Background: on a desktop arm, this upright holds one end of the shoulder axle and the motor that drives the forearm's crank. Origin: the axle, on the plate's inner face; x forward, z up.

Requirements:

- M8 axle, clamped between a 16 mm washer inside and one outside.
- It stands on the turntable at z −39: a 6.2 × 8.8 mortise at x −5, and M3 screws from below at x −12 and 2, all centred 4 mm outside the inner face. Behind x −23 the turntable is narrower and clears the plate. There the plate sweeps over the fixed foot, whose top is at z −46.8.
- NEMA 17 motor on the outside, shaft inward, centred at x −47.8, z −21.3 and tilted up 7°. Along that tilt it moves 3.2 forward to fit the belt and 0.8 back to tighten it, against about 40 N.
- The crank turns 1.6 inside the inner face.
- The motor may reach 65 °C.
- 200 a year.

ABS stands the motor's heat, and a flat plate prints well on its inner face with the motor recess on top.

The plate is 8 thick, which leaves room for M3 nuts and a jack screw inside it. At the motor it is recessed to 3.8, and the screw heads sink 0.8 into the inner face. That leaves 3 mm under the heads and keeps them off the crank.

Pilot and screw holes are slots along the 7° tilt. The jack screw, turned from the front edge, pushes the motor back through a trapped lock nut, so the belt's pull doesn't hang on friction.

A tapered tenon and two screws into trapped nuts hold the foot of the plate. Behind the turntable's step it hangs 6.5 mm lower, to back more of the motor's face, and clears the foot by 1.3 mm.

The part in CadQuery (millimetres):

```python
"""Far plate. The axle is at (45, 75), X points forward and Y up; the inner face is at z = 0 and the outer one at z = -8."""

import math
import cadquery as cq


def polar(radius, angle):
    return cq.Vector(radius * math.cos(math.radians(angle)), radius * math.sin(math.radians(angle)), 0)


SHOULDER = cq.Vector(45, 75, 0)
SLIDE = 0.3  # on each face of prints that slide
PUSH = 0.2  # play round nuts and tenons
LAYER = 0.2
M3_HOLE = 3.4
M8_HOLE = 8.3
FLANGE_HEAD_ROOM = 7.4
AXLE_BEARING = (8, 22, 7)  # 608
AXLE_W = AXLE_BEARING[2]
NUT = {2: (4, 1.6, 2.2), 3: (5.5, 2.4, 4), 4: (7, 3.2, 5), 8: (13, 6.8, 9.2)}  # across flats, height, height with nylon ring
M8_WASHER = (8.4, 16, 1.6)
SHOULDER_SPACER = (8.3, 14, 11)
CRANK_SPACER = (8.3, 14, 5)
MOTOR_SIDE = 42.3
MOTOR_CORNER = 4.5
MOTOR_PITCH = 31
MOTOR_PILOT = 22
MOTOR_WALL = 3
ARM_SLIDE = 3.2
SLIDE_OUT = 0.8
MOTOR_HOLES = [(x * MOTOR_PITCH / 2, y * MOTOR_PITCH / 2) for x in (-1, 1) for y in (-1, 1)]
BELT_PITCH = 2
PINION_TEETH, WHEEL_TEETH = 20, 102
ARM_BELT_TEETH = 120
PINION_PITCH_R, WHEEL_PITCH_R = (n * BELT_PITCH / math.tau for n in (PINION_TEETH, WHEEL_TEETH))


def centre_distance(teeth):
    """Between the two pulleys of a belt with so many teeth."""
    distance = teeth * BELT_PITCH / 2
    for _ in range(20):
        lean = math.asin((WHEEL_PITCH_R - PINION_PITCH_R) / distance)
        wrap = PINION_PITCH_R * (math.pi - 2 * lean) + WHEEL_PITCH_R * (math.pi + 2 * lean)
        distance = (teeth * BELT_PITCH - wrap) / (2 * math.cos(lean))
    return distance


BELT_ANGLE, MOTOR_TILT = 24, 7
ARM_MOTOR = SHOULDER - polar(centre_distance(ARM_BELT_TEETH), BELT_ANGLE)
TABLE_Z, TABLE_T = 29, 7
TABLE_TOP = TABLE_Z + TABLE_T
TABLE_STEP = 22
SHOULDER_HUB = 2 * AXLE_W + SHOULDER_SPACER[2]
CRANK_HUB = 2 * AXLE_W + CRANK_SPACER[2]
PLATE_IN = (SHOULDER_HUB + CRANK_HUB + 3 * M8_WASHER[2]) / 2
PLATE_T, PLATE_FRONT, PLATE_TOP, PLATE_SKIRT = 8, 53, 85, 29.5
PLATE_OUT = PLATE_IN + PLATE_T
PLATE_CORNER = 6
HEAD_SINK = 0.8  # the motor screws' heads clear the crank
MOTOR_Y = PLATE_IN + HEAD_SINK + MOTOR_WALL
PLATE_SCREWS, PLATE_NUT_Z = (33, 47), 39.8
TENON_W, TENON_L = 6, 4
ARM_JACK_Z, ARM_JACK_NUT = 4.3, 9.3  # from the inner face; the nut's face counts from the screw's tip


def motor_mount(slide, sink, depth):
    """NEMA 17 face, from z = 0 up: slots for the pilot and the four screws, whose heads are sunk."""
    travel, middle = slide + SLIDE_OUT, (slide - SLIDE_OUT) / 2
    pilot = MOTOR_PILOT + PUSH
    room = cq.Workplane("XY").slot2D(travel + pilot, pilot).extrude(depth)
    screws = cq.Workplane("XY").pushPoints(MOTOR_HOLES).slot2D(travel + M3_HOLE, M3_HOLE).extrude(depth)
    room = room.union(screws)
    pocket = bridged_pocket(sink, M3_HOLE, travel)
    for x, y in MOTOR_HOLES:
        room = room.union(pocket.translate((x, y, 0)))
    return room.translate((middle, 0, 0))


def jack_room(nut_at, reach, above):
    """Room for a jack screw whose tip is at the origin and points to -X, for its key, and for its nut, which goes in from -Z."""
    flats, _, whole = NUT[3]
    corners = (flats + PUSH) / math.cos(math.pi / 6)
    screw = cq.Workplane("YZ", origin=(-SLIDE_OUT - SLIDE, 0, 0)).circle(M3_HOLE / 2).extrude(reach)
    nut = cq.Workplane("YZ", origin=(nut_at, 0, 0)).polygon(6, corners).extrude(-whole - PUSH)
    entry = (
        cq.Workplane("YZ", origin=(nut_at, 0, -above / 2))
        .rect(corners, above)
        .extrude(-whole - PUSH)
    )
    return screw.union(nut).union(entry)


def bridged_pocket(depth, hole, slot):
    """A pocket that is printed mouth down, from z = 0 up. Three stepped layers bridge its ceiling round the screw's hole, so that it needs no support."""
    width = hole + PUSH
    head = cq.Workplane("XY").slot2D(slot + FLANGE_HEAD_ROOM, FLANGE_HEAD_ROOM).extrude(depth)
    first = (
        cq.Workplane("XY", origin=(0, 0, depth))
        .slot2D(slot + FLANGE_HEAD_ROOM, FLANGE_HEAD_ROOM)
        .extrude(LAYER)
        .intersect(cq.Workplane("XY").box(4 * width, width, 4 * (depth + LAYER)))
    )
    second = cq.Workplane("XY", origin=(0, 0, depth + LAYER)).rect(width + slot, width).extrude(LAYER)
    octagon = (
        cq.Workplane("XY", origin=(0, 0, depth + 2 * LAYER))
        .rect(width + slot, width)
        .extrude(LAYER)
        .edges("|Z")
        .chamfer(0.28 * width)
    )
    return head.union(first).union(second).union(octagon)


def at_motor(tool):
    """From the motor's own frame to its place in the plate."""
    return tool.rotate((0, 0, 0), (0, 0, 1), MOTOR_TILT).translate(ARM_MOTOR)


def side_plate():
    """In the arm's plane, from its inner face at z = 0 outward."""
    rear = []
    for z in (PLATE_SKIRT, PLATE_TOP):
        along = (z - ARM_MOTOR.y) / math.cos(math.radians(MOTOR_TILT))
        corner = ARM_MOTOR + polar(-MOTOR_SIDE / 2, MOTOR_TILT) + polar(along, MOTOR_TILT + 90)
        rear.append((corner.x, z))
    skirt_front = TABLE_STEP - SLIDE
    outline = [
        rear[0],
        (skirt_front, PLATE_SKIRT),
        (skirt_front, TABLE_TOP),
        (PLATE_FRONT, TABLE_TOP),
        (PLATE_FRONT, PLATE_TOP),
        rear[1],
    ]
    plate = (
        cq.Workplane("XY")
        .polyline(outline)
        .close()
        .moveTo(SHOULDER.x, SHOULDER.y)
        .circle(M8_HOLE / 2)
        .extrude(PLATE_T)
        .edges("|Z and >Y")
        .fillet(PLATE_CORNER)
    )

    tip = TENON_W / 2 - TENON_L / math.tan(math.radians(88))
    tenon = (
        cq.Workplane("XY", origin=(sum(PLATE_SCREWS) / 2, TABLE_TOP, 0))
        .polyline([(-TENON_W / 2, 0), (-tip, -TENON_L), (tip, -TENON_L), (TENON_W / 2, 0)])
        .close()
        .extrude(PLATE_T)
    )
    plate = plate.union(tenon)

    # the motor's recess, open to the rear and below
    side = MOTOR_SIDE + 10
    recess = (
        cq.Workplane("XY")
        .box(side, side, PLATE_OUT - MOTOR_Y, centered=False)
        .edges("|Z")
        .fillet(MOTOR_CORNER)
        .translate((MOTOR_SIDE / 2 + ARM_SLIDE + SLIDE - side, MOTOR_SIDE / 2 + 1 - side, MOTOR_Y - PLATE_IN))
    )
    plate = plate.cut(at_motor(recess))
    plate = plate.cut(at_motor(motor_mount(ARM_SLIDE, HEAD_SINK, MOTOR_Y - PLATE_IN)))

    # the belt's jack screw, turned from the front edge
    jack = jack_room(ARM_JACK_NUT, PLATE_FRONT, ARM_JACK_Z).translate((MOTOR_SIDE / 2, 0, ARM_JACK_Z))
    plate = plate.cut(at_motor(jack))

    for x, depth in zip(PLATE_SCREWS, (PLATE_T, PLATE_T / 2 + 3.2)):  # nut slots; the front one opens inward only
        nut = cq.Workplane("XY", origin=(x, PLATE_NUT_Z, 0)).box(
            NUT[3][0] + PUSH, NUT[3][2] + PUSH, depth, centered=(True, False, False)
        )
        screw = cq.Workplane("XZ", origin=(x, TABLE_TOP, PLATE_T / 2)).circle(M3_HOLE / 2).extrude(-10.5)
        plate = plate.cut(nut).cut(screw)
    return plate


result = side_plate().mirror("XY")
```
